The boom of our hand-worked model digger is a pair of these, one on each side of the mast. Three 2 mm steel shafts cross it on one straight line: the mast's at zero, the lifting rod's at 87 mm and the stick's at 113 mm. The boom swings through 60°, slowly.

With the bucket jammed and a child pushing hard, the rod puts up to 4.6 N on each strip. Mast and stick are both 22 mm wide outside and run between the strips. Soft rings of 5.5 mm diameter on the shafts hold everything together sideways. All the neighbours are 2.5 mm plywood. Weight out here costs stability, so keep it light. 40,000 a year, with no tooling.

A flat strip with three holes is enough, laser cut from the neighbours' 2.5 mm plywood.

I take the jammed boom as a beam held at 0 and 113 mm and pushed at 87 mm. The moment is 4.6 N x 87 x 26 / 113 = 92 N mm. At 13.5 mm wide, less the hole, the section modulus is about 76 mm³, so the stress is 1.2 MPa. The width is therefore set by handling and by the wood round the holes, 5.6 mm on each side, more than by strength.

The holes are 2.3 mm, for shafts that turn freely without bushes. The strip runs 8 mm past the end holes, with 5.5 mm corner radii. It has no tabs, slots or screws: the shafts join the pair, and the rings set their spacing.

CAD program (CadQuery, mm):

```python
"""Boom strip."""

import cadquery as cq

PLY = 2.5  # basswood model plywood; set to each batch's measured thickness
PIVOT_D = 2.3
BOOM_L, BOOM_ROD_AT, BOOM_W, BOOM_END, BOOM_R = 113, 87, 13.5, 8, 5.5

result = (
    cq.Workplane("XY")
    .center(BOOM_L / 2, 0)
    .rect(BOOM_L + 2 * BOOM_END, BOOM_W)
    .extrude(PLY / 2, both=True)
    .edges("|Z")
    .fillet(BOOM_R)
    .cut(
        cq.Workplane("XY")
        .pushPoints([(0, 0), (BOOM_ROD_AT, 0), (BOOM_L, 0)])
        .circle(PIVOT_D / 2)
        .extrude(PLY, both=True)
    )
)
```
